- Heart of a pyramid puzzle: it joins four corner pieces, which turn on it without end. Datum: the point where their four axes meet, 109.5 degrees apart.
- Each corner piece has a bearing bore, 5.5 mm across at 11 mm from the datum and widening by 0.6 degrees a side toward it. The bore starts 6 mm out.
- A stop face inside each corner piece lies 12 mm out. It must stay 1 mm clear, because the corners seat on other pieces.
- One thread-forming screw for plastics, 2.5 x 35, holds each corner. Its head seats 39 mm out. It must be able to go 1.2 mm deeper and then stop.
- Pull on each screw: 4.4 N at rest, and 15 N when a user pulls at a corner.
- Our moulds have straight slides but no angled core pulls; we do have drilling jigs.
- 300,000 a year.

The core has to be a bearing and hold four threads, so I mould it in acetal, which does both. Each arm ends 11 mm out, 1 mm short of the stop face. It is 5.2 mm across there and thickens by 0.6 degrees a side toward the middle. That is mould draft, and it follows the bore, so the play stays at 0.3 mm.

The screw's point lies 39 - 35 = 4 mm from the datum. The pilot therefore ends at 2.8 mm and stops the screw after 1.2 mm. At 2.0 mm, 0.8 of the screw, it leaves about 6.5 mm of screw, point included, below the countersink, ample for 15 N. Four pilots along four axes would need angled pulls, so they are drilled in a jig.

Where the arms meet, the plastic would be thick and sink. A tapered hole, 2.5 mm at its inner end, cores out the middle from the side opposite one arm.

The part in FreeCAD (millimetres):

```python
"""Core."""

import FreeCAD as App
import Part
from FreeCAD import Vector
from math import acos, degrees, radians, tan

SPREAD = degrees(acos(-1 / 3))  # between two axes
DRAFT = 0.6
PLAY = 0.3
HUB_END = 14.6
HUB_SPIGOT_L = 2.6
FLOAT = 1  # from the end of an arm to the stop face, so that a corner piece seats on its neighbours and never on the core
ARM_END = HUB_END - HUB_SPIGOT_L - FLOAT
ARM_ROOT = -1  # past the centre, buried in the other arms
JOURNAL_D, PILOT_D, PILOT_END = 5.5, 2, 2.8
CORING_D, CORING_TOP = 2.5, 1
SCREW_HOLE = 2.9


def turned(direction, angle):
    return App.Placement(Vector(0, 0, 0), App.Rotation(Vector(*direction), angle))


AXES = [
    App.Placement(),
    *[turned((0, 0, 1), turn) * turned((0, 1, 0), SPREAD) * turned((0, 0, 1), 180) for turn in (0, 120, 240)],
]


def placed(shape, axis):
    copy = shape.copy()
    copy.Placement = axis
    return copy


arm_r = (JOURNAL_D - PLAY) / 2
arm = Part.makeCone(
    arm_r + (ARM_END - ARM_ROOT) * tan(radians(DRAFT)),
    arm_r,
    ARM_END - ARM_ROOT,
    Vector(0, 0, ARM_ROOT),
)

# pilots, 0.8 of the screw; drilled for want of angled core pins
flare = (SCREW_HOLE - PILOT_D) / 2
pilot = Part.makeCylinder(PILOT_D / 2, ARM_END - flare - PILOT_END, Vector(0, 0, PILOT_END)).fuse(
    Part.makeCone(PILOT_D / 2, SCREW_HOLE / 2, flare, Vector(0, 0, ARM_END - flare))
)

# cores out the hub
coring = Part.makeCone(
    CORING_D / 2 + ARM_END * tan(radians(2 * DRAFT)),
    CORING_D / 2,
    ARM_END,
    Vector(0, 0, CORING_TOP - ARM_END),
)

core = arm
for axis in AXES[1:]:
    core = core.fuse(placed(arm, axis)).removeSplitter()
for axis in AXES:
    core = core.cut(placed(pilot, axis))
core = core.cut(coring).removeSplitter()

result = core
Part.show(result)
```
